This part closes the top of a robot's body around its lift, and carries light rims below and a bellows above. The origin is the body's centre, y to the rear. The body is 560 mm wide, with its rear at y 396, a front bow of radius 1,170 reaching −396, and 75 mm corners. It rests on M6 posts at (±195, −205), (±195, −85) and (±208, 229). Rims hang from M4 screws at (±269, −210), (±269, 23), (±269, 238), (0, −385), (±110, −379.8) and (±112, 385). Lights hang from 2.9 mm screws at (±267.5, −243.7), (±158.7, −373.4), (±267.5, 267) and (±151, 383.5). The bellows' foot is a band inside x ±262, y −360 to 378, 17 mm wide. Lift parts move within x ±145, y −283 to 314. 400 a year.

The plate carries little more than lights, rims and a fabric bellows, so it should be light and flat. In 2 mm aluminium it weighs about 1.1 kg; in steel of the same thickness it would be about 3.2 kg. It is one flat laser cut, painted afterwards.

The outline follows the body, so plate and covers share one edge. In the middle, a window of 344 × 652 mm leaves 27 mm beside the lift's moving parts and 18 mm behind them. A second window, 412 × 86 mm, widens it at y 142. At its widest the opening reaches x ±206, so the bellows' foot still has solid plate under its whole band.

Every screw comes from above. The holes are 8 mm over the posts, 4.5 mm for the rims and 3.4 mm for the lights. The clearance at the rims lets them be lined up with the body before they are tightened. The tops of posts welded to a frame can easily stand 1 mm out, and the usual 6.6 mm hole for M6 would give only 0.3 mm each way; 8 mm gives 1 mm. An M6 washer under each post screw's head, 12 mm across, covers the hole even with the screw against its edge. The washer is 1.6 mm thick, so these screws are M6 × 10, which reach 6.4 mm into the posts.

The part in CadQuery (millimetres):

```python
"""Top plate."""

import math
import cadquery as cq

SIDES = (1, -1)  # left, right
CLEAR = {3: 3.4, 4: 4.5, 5: 5.5, 6: 6.6, 8: 9}
PLATE = 2
HALF_W, HALF_L, CORNER_R = 280, 396, 75
BOW_R, BOW_ANGLE = 1170, 10
RIM_IN = 3
RIM_SCREW_IN = 11
LENS_W = 14
LENS_BOSS_IN = 8
LENS = {"front": (90 - BOW_ANGLE, 66), "rear": (90, 62)}  # turn, straight legs
SIDE_RIM_SCREW_YS, FRONT_RIM_SCREW_XS, REAR_RIM_SCREW_X = (-210, 23, 238), (-110, 0, 110), 112
TOP_WINDOW_X, TOP_WINDOW_YS = 172, (-320, 332)
RIB_YS = (-113, 25, 162, 280)
RIB_ROW = 20
REAR_BOLT_X = 189
POSTS = [(s * x, y) for s in SIDES for x, y in ((195, -205), (195, -85), (208, 229))]
POST_HOLE = 8  # M6 under a washer, with 1 mm each way for the welded posts


def sin(degrees):
    return math.sin(math.radians(degrees))


def cos(degrees):
    return math.cos(math.radians(degrees))


def tan(degrees):
    return math.tan(math.radians(degrees))


def window(y, w, h, r):
    return cq.Workplane("XY").center(0, y).rect(w, h).extrude(4, both=True).edges("|Z").fillet(r)


def in_plan(place, points):
    return [(place * cq.Location((u, v, 0))).toTuple()[0][:2] for u, v in points]


BOW_APEX = -HALF_L - BOW_R * (1 / cos(BOW_ANGLE) - 1)
BOW_CORNER = BOW_APEX + HALF_W * tan(BOW_ANGLE)
CORNER_X, CORNER_FRONT, CORNER_REAR = HALF_W - CORNER_R, BOW_CORNER + CORNER_R * tan(45 - BOW_ANGLE / 2), HALF_L - CORNER_R


def bow_y(x, inset):
    return BOW_R - HALF_L - math.sqrt((BOW_R - inset) ** 2 - x**2)


LENS_PLACES = {"front": [cq.Location((s * CORNER_X, CORNER_FRONT, 0), (0, 0, -90 + s * (45 + BOW_ANGLE / 2))) for s in SIDES],
               "rear": [cq.Location((s * CORNER_X, CORNER_REAR, 0), (0, 0, 90 - s * 45)) for s in SIDES]}
LENS_R = CORNER_R - RIM_IN
RIM_SCREWS = ([(s * (HALF_W - RIM_SCREW_IN), y) for s in SIDES for y in SIDE_RIM_SCREW_YS] + [(x, bow_y(x, RIM_SCREW_IN)) for x in FRONT_RIM_SCREW_XS]
              + [(s * REAR_RIM_SCREW_X, HALF_L - RIM_SCREW_IN) for s in SIDES])


def lens_point(end, leg_sign, from_end, inset):
    """A point on a straight leg of a corner light, in the light's own plan."""
    turn, leg = LENS[end]
    r, a = LENS_R - inset, turn / 2
    return (r * cos(a) - (leg - from_end) * sin(a), leg_sign * (r * sin(a) + (leg - from_end) * cos(a)))


def lens_bosses(end):
    return [lens_point(end, s, LENS_BOSS_IN, LENS_W - 4.5) for s in SIDES]


LENS_SCREWS = [p for end in LENS for place in LENS_PLACES[end] for p in in_plan(place, lens_bosses(end))]

# Ends of the bow's arc, and of the straight runs from there to the front corners
bow_x, bow_end_y = BOW_R * sin(BOW_ANGLE), BOW_R - HALF_L - BOW_R * cos(BOW_ANGLE)
front_x, front_y = CORNER_X + CORNER_R * sin(BOW_ANGLE), CORNER_FRONT - CORNER_R * cos(BOW_ANGLE)

top = (
    cq.Workplane("XY")
    .moveTo(-bow_x, bow_end_y)
    .threePointArc((0, -HALF_L), (bow_x, bow_end_y))
    .lineTo(front_x, front_y)
    .tangentArcPoint((HALF_W, CORNER_FRONT), relative=False)
    .lineTo(HALF_W, CORNER_REAR)
    .tangentArcPoint((CORNER_X, HALF_L), relative=False)
    .lineTo(-CORNER_X, HALF_L)
    .tangentArcPoint((-HALF_W, CORNER_REAR), relative=False)
    .lineTo(-HALF_W, CORNER_FRONT)
    .tangentArcPoint((-front_x, front_y), relative=False)
    .close()
    .extrude(PLATE)
)
top = top.cut(window(sum(TOP_WINDOW_YS) / 2, 2 * TOP_WINDOW_X, TOP_WINDOW_YS[1] - TOP_WINDOW_YS[0], 10))
top = top.cut(window(RIB_YS[2] - RIB_ROW, 2 * (REAR_BOLT_X + 17), 86, 10))
top = (
    top.faces(">Z").workplane(origin=(0, 0, 0))
    .pushPoints(POSTS).hole(POST_HOLE)
    .pushPoints(RIM_SCREWS).hole(CLEAR[4])
    .pushPoints(LENS_SCREWS).hole(CLEAR[3])
)

result = top
```
